The servo's control board gets warm where its motor bridge sits, and the aluminium cover below is the only good place to send that heat. Please design what fills the gap.

The cover has a pocket of 18.5 × 4.6 mm with 1.5 mm corners. Its long sides are 0.6 mm high; at its ends the case walls run up past the board. From the pocket's floor to the board's underside it is 3.2 mm once the cover is screwed on. The board is loose until then: your part must also press it up against its ledge, without bending it, and must not short its underside to the cover. Both faces may be a little uneven.

The board reaches 85 °C at most; the air is at −10 to +60 °C. The part is laid in by hand before the cover closes, with no glue. We need 5,000 a year.

A soft, ceramic-filled silicone pad does all three jobs: it conducts heat, insulates, and pushes back when squeezed. A hard block would need the gap held closely and would touch only the high spots.

The gap is 3.2 mm, so I take the pad 4 mm thick. Closing the cover squeezes it by 0.8 mm, a fifth of its thickness. That takes up uneven faces and seats the board, and a soft grade keeps the force low.

In plan it follows the pocket with 0.1 mm to spare all round: 18.3 × 4.4 mm, with 1.4 mm corners. It drops in by hand, and the pocket's edge keeps it in place. Above the pocket's long sides it is free to bulge.

It is a flat outline in sheet material, so a simple rule die cuts it.

The model, in CadQuery:

```python
"""Thermal pad."""

import cadquery as cq

WIDTH = 20.5
WALL = 1
SMALL_R = 1.5
SHEET_PLAY = 0.1
GAP_PAD_L = 4.6
GAP_PAD_T = 4

COVER_SIDE = WIDTH / 2 - WALL

pad = (
    cq.Workplane("XY")
    .box(
        2 * (COVER_SIDE - SHEET_PLAY),
        GAP_PAD_L - 2 * SHEET_PLAY,
        GAP_PAD_T,
        centered=(True, True, False),
    )
    .edges("|Z")
    .fillet(SMALL_R - SHEET_PLAY)
)

result = pad
```
